Between a mixer's tilting bearing carrier and the flat plate that bears its tray, this part passes on about 16 N m when someone leans on the tray, and supports the upper lip of a rubber boot. The carrier offers a 50 mm flange with four M4 threads on a 42 mm circle and, flush with its face, the 26 mm outer ring of a bearing, inside which a turning pin and its clip stand up 2.3 mm within a 17 mm circle; the plate has no central hole, and the boot's lip, 2 mm thick with a 58.6 mm hole and a 0.5 mm sealing bead at 37 mm radius, has to be squeezed under it, while the boot's wall begins at 46 mm radius. The yearly need is 2,000.

The plate should rest on metal and press only the boot's bead; if the screws squeezed the whole lip, they would slacken as the rubber creeps. So a 58 mm boss stands 2 mm above the ledge on which the lip lies, exactly the lip's thickness.

Over the flange the disc is 3 mm thick, which keeps the pin's end 0.7 mm below the plate. Its 22 mm hole clears the turning clip and still covers 2 mm of the bearing's outer ring. Underneath, a recess 50.1 mm wide and 2 mm deep fits over the flange. It centres the disc, which the 4.5 mm screw holes with their 0.5 mm of play would not.

Outside the flange the rim drops by those 2 mm. It is therefore 3 mm thick under the lip, where it would otherwise be 1 mm. At 84 mm across it reaches 5 mm beyond the bead and stays 4 mm inside the boot's wall; its edges are chamfered. All of it is round, so it is turned from 6061-T6 bar and drilled.

CAD program (FreeCAD, mm):

```python
"""Tray disc. Caps the carrier. The boot's upper lip lies round its boss, on which the tray plate seats."""

import math
import FreeCAD as App
import Part
from FreeCAD import Vector

M4_CLEAR = 4.5
FLANGE_D = 50
FLANGE_PCD = 42
LEAD_IN = 0.4
BOOT_LIP = 2
DISC_D, DISC_BOSS, DISC_HOLE, DISC_T, DISC_RECESS = 84, 58, 22, 3, (FLANGE_D + 0.1, 2)


def circle_of(d, count=4, start=45):
    return [(d / 2 * math.cos(a), d / 2 * math.sin(a)) for a in (math.radians(start + k * 360 / count) for k in range(count))]


recess, deep = DISC_RECESS[0] / 2, DISC_RECESS[1]
hole, boss, r, ledge = DISC_HOLE / 2, DISC_BOSS / 2, DISC_D / 2, DISC_T - BOOT_LIP
section = [
    (hole, 0),
    (recess, 0),
    (recess, -deep),
    (r - LEAD_IN, -deep),
    (r, -deep + LEAD_IN),
    (r, ledge - LEAD_IN),
    (r - LEAD_IN, ledge),
    (boss, ledge),
    (boss, DISC_T),
    (hole, DISC_T),
]
wire = Part.makePolygon([Vector(x, 0, z) for x, z in section + section[:1]])
disc = Part.Face(wire).revolve(Vector(0, 0, 0), Vector(0, 0, 1), 360)
holes = [Part.makeCylinder(M4_CLEAR / 2, deep + DISC_T + 1, Vector(x, y, -deep)) for x, y in circle_of(FLANGE_PCD)]
disc = disc.cut(holes)

result = disc
Part.show(result)
```
